- Job: carries a swivel caster beside the tail of a rocking beam under a wheeled robot. One is needed on each side of the robot, in mirrored positions; 100 a year.
- Datum: the caster's swivel axis, at the top of its mounting plate. Forward is positive.
- Caster: 70 mm square plate against the arm's underside, four M6 screws from below at 52 x 52 mm. The wheel trails 25 mm and can swing any way.
- Beam: 20 mm thick, centred 25 mm to one side, its top level with the datum. It begins 72 mm forward and has M8 threads at 83 and 128 mm.
- Load: 310 N upward at the wheel; allow 900 N over sills.
- A 12 mm rubber stop hangs on the swivel axis, 20 mm above the datum. The arm must rise 9 mm before touching it.
- Indoor floors, dust, occasional wet.

A flat plate does this job: it lies on top of the beam and on top of the caster's plate, which are level. I laser cut it from 10 mm S235, then drill, tap, tumble and powder coat it.

The worst section is at the rear M8 screw, since an upward load lifts the plate off the beam's end. With the wheel swung away, 900 N acts 108 mm from there, or 97 N m. The plate is about 55 mm wide at that point, less a 9 mm hole, so its modulus is 760 mm³ and the stress 127 MPa, a little over half of mild steel's yield. Ten millimetres also leaves 10 mm under the rubber stop.

The outline is 75 mm wide round the caster and narrows to 30 mm at its front end, since the moment is gone there. Steel takes the M6 threads directly, so the caster needs no nuts. Two 9 mm holes pass the M8 screws. All holes go straight through and both faces are alike, so the same piece turned over serves the other side.

The model, in CadQuery:

```python
"""Caster arm. About the caster's axis, with z = 0 at half its thickness, 5 above the top of the caster's plate; the left one is the right one turned over"""

import cadquery as cq

CLEAR = {2.5: 2.9, 3: 3.4, 4: 4.5, 5: 5.5, 6: 6.6, 8: 9}
ROCKER_X = 205
ARM_T = 10
ARM_SCREWS = (-197, -152)


class Caster:
    """A bought swivel caster, and its place on the right"""

    def __init__(self, x, y, plate, holes, m):
        self.x = x
        self.y = y
        self.plate = plate
        self.holes = holes
        self.m = m


REAR_CASTER = Caster(x=180, y=-280, plate=70, holes=52, m=6)


def corners(a, b):
    return [(u * a / 2, v * b / 2) for u in (1, -1) for v in (1, -1)]


def caster_holes(c):
    return corners(c.holes, c.holes)


c = REAR_CASTER
x, half, end = ROCKER_X - c.x, c.plate / 2, ARM_SCREWS[1] + 14 - c.y

result = (
    cq.Workplane("XY")
    .polyline([(-half, -half), (x + 15, -half), (x + 15, end), (x - 15, end), (-half, half)])
    .close()
    .extrude(ARM_T / 2, both=True)
    .edges("|Z and (<X or <Y)").fillet(8)
    .edges("|Z and >Y").fillet(5)
    .faces(">Z").workplane(origin=(0, 0, 0))
    .pushPoints(caster_holes(c)).hole(c.m)
    .pushPoints([(x, y - c.y) for y in ARM_SCREWS]).hole(CLEAR[8])
)
```
